A small camera drone needs its processor and radio cooled from below; 100,000 a year. Take the processor's centre as datum, y aft, and the circuit board's underside as z = 0. The processor is 12 x 12 mm, 1.1 high and gives off 2.5 W. The radio, 13 x 9 mm and 1.3 high, is centred at y 12.5 and gives off 1 W. Each carries a 12 x 9 mm thermal pad, 0.7 mm thick, that works squeezed to 0.5.

The board has 1.8 mm holes at (±11, -7.5) and (0, 19.7), with screw bosses above them. Antenna plugs at (±11.4, 17.1) must stay reachable from below, and a 7.6 mm round sensor hangs at (0, 26.5). The belly skin lies from z -4.2 to -5.2, with an open window of x ±9.2, y -13.6 to 17.6. Nothing may stand out of it. Outside air reaches 40 °C.

The 3.5 W has to leave through the window, so one plate spreads the heat from both chips and its fins stand in the outside air. Die-cast A380 gives plate, posts and fins in one shot; only the three screw holes are drilled.

The plate is 1.2 mm thick. Three posts, 1.6 mm high, rest on the board and so set the 0.5 mm pad gap over the processor. The radio is 0.2 mm taller, so its pad lies in a seat 0.2 mm deep. The plate's rear corners are cut back to leave the antenna plugs free, and its end stops 0.5 mm short of the sensor.

Seven fins, 30 mm long and 2.3 high, fill the window and end just inside the skin's outer face. They taper from 1.4 to about 1.1 mm so that they leave the die. They offer about 14 cm² to the air. A 50 K rise would need 3.5 / (0.0014 x 50) = 50 W/m²K, which takes moving air; that is to be tested. With the rotors stopped, still air gives about 10 W/m²K, and the fins shed only 0.0014 x 10 x 50 = 0.7 W: the firmware's designer is asked to throttle both chips by their temperature on the ground, down to about 0.7 W together. In 40 °C air a 50 K rise also makes the fins 90 °C, and bare metal burns a finger within a second from about 70 °C; even throttled to 0.7 W, the fins can stay that hot on the ground. So the belly's designer is asked for a hot-surface sign, ISO 7010 W017, printed 5 mm high on the skin beside the window, centred at x 12.4, y 0. The drone hides it while it stands, so the manual is asked to say that it is lifted by its sides until the fins have cooled. Neither cools the fins: a finger that strays into the window can still be burnt.

The part in build123d (millimetres):

```python
"""Heat sink. z = 0 is the face on the processor's thermal pad, 1.6 below the board's underside, and the processor's centre is at y = 25.5; the radio's pad lies in a shallow seat."""

import math
from build123d import *

DRAFT = 0.6
CAST_DRAFT = 3.0
CLEAR = 1.8
HEAD_ROOM = 3.4
SINK_SCREWS = [(11, 18), (-11, 18), (0, 45.2)]
PROCESSOR = (12, 12, 1.1)
CAN = (13, 9, 1.3)
CAN_AT = (0, 38)
PAD = 0.5
SINK_PLAN = [(13.6, 11.5, 2.5), (13.6, 39.6, 1.5), (8.9, 39.6, 0.6), (8.9, 43.6, 1), (2.4, 47.7, 2)]
SINK_PLATE, SINK_SEAT, SINK_FIN, SINK_FINS, FIN_PITCH = 1.2, 0.7, (1.4, 12.5, 42.5, 2.3), 7, 2.6


def spot(axis, u, v, w):
    return Vector({"z": (u, v, w), "y": (u, w, v), "x": (w, u, v)}[axis])


def mirrored(half):
    """A whole outline from its half at +x."""
    return [*half, *((-p[0], *p[1:]) for p in half[::-1] if p[0])]


def rectangle(u0, u1, v0, v1, r=0):
    return [(u0, v0, r), (u1, v0, r), (u1, v1, r), (u0, v1, r)]


def outline(corners, w, inset=0.0, axis="z"):
    """A closed wire through corners (u, v, radius), moved inward by inset, at w along the axis."""
    flat = [Vector(p[0], p[1]) for p in corners]
    sense = math.copysign(1, sum(a.cross(b).Z for a, b in zip(flat, flat[1:] + flat[:1])))
    bends = []
    for k, p in enumerate(flat):
        a, b = (p - flat[k - 1]).normalized(), (flat[(k + 1) % len(flat)] - p).normalized()
        p += Vector(-a.Y - b.Y, a.X + b.X) * (sense * inset / (1 + a.dot(b)))
        r, turn = corners[k][2] if len(corners[k]) > 2 else 0, math.atan2(a.cross(b).Z, a.dot(b))
        r = r and max(r - inset * sense * math.copysign(1, turn), 0.2)
        leg = r * math.tan(abs(turn) / 2)
        bends.append([p - a * leg, p + (b - a).normalized() * (r / math.cos(turn / 2) - r), p + b * leg] if r else [p])
    bends = [[spot(axis, p.X, p.Y, w) for p in bend] for bend in bends]
    edges = []
    for bend, following in zip(bends, bends[1:] + bends[:1]):
        edges += [Edge.make_three_point_arc(*bend)] if len(bend) > 1 else []
        edges += [Edge.make_line(bend[-1], following[0])] if (bend[-1] - following[0]).length > 1e-6 else []
    return Wire(edges)


def pad(corners, w0, w1, draft=DRAFT, axis="z", inset=0.0):
    """The outline extruded from w0 to w1; it narrows toward w1 by the draft."""
    if not draft:
        return Solid.extrude(Face(outline(corners, w0, inset, axis)), spot(axis, 0, 0, w1 - w0))
    return Solid.make_loft([outline(corners, w0, inset, axis), outline(corners, w1, inset + abs(w1 - w0) * math.tan(math.radians(draft)), axis)], ruled=True)


def post(at, d, w0, w1, draft=0.0, axis="z"):
    """A round boss or hole from w0 to w1; it narrows toward w1 by the draft."""
    base, high = Plane(spot(axis, *at, w0), z_dir=spot(axis, 0, 0, w1 - w0)), abs(w1 - w0)
    return Solid.make_cone(d / 2, d / 2 - high * math.tan(math.radians(draft)), high, base) if draft else Solid.make_cylinder(d / 2, high, base)


def cut(*tools):
    add(list(tools), mode=Mode.SUBTRACT)


thick, y0, y1, high = SINK_FIN
with BuildPart() as sink:
    add(pad(mirrored(SINK_PLAN), 0, -SINK_PLATE, CAST_DRAFT))
    add([post(at, 4.6, 0, PROCESSOR[2] + PAD, 5) for at in SINK_SCREWS])
    add([pad(rectangle(x - thick / 2, x + thick / 2, y0, y1, 0.6), -SINK_PLATE, -SINK_PLATE - high, 4) for x in (FIN_PITCH * (k - (SINK_FINS - 1) / 2) for k in range(SINK_FINS))])
    cut(Pos(*CAN_AT) * pad(rectangle(-CAN[0] / 2, CAN[0] / 2, -CAN[1] / 2 - 0.2, CAN[1] / 2 + 0.2, 0.5), 0, PROCESSOR[2] - CAN[2], 10))
    cut(*(post(at, HEAD_ROOM, -SINK_PLATE, -SINK_SEAT, 6) + post(at, CLEAR, -3, 3) for at in SINK_SCREWS))

result = sink.part
```
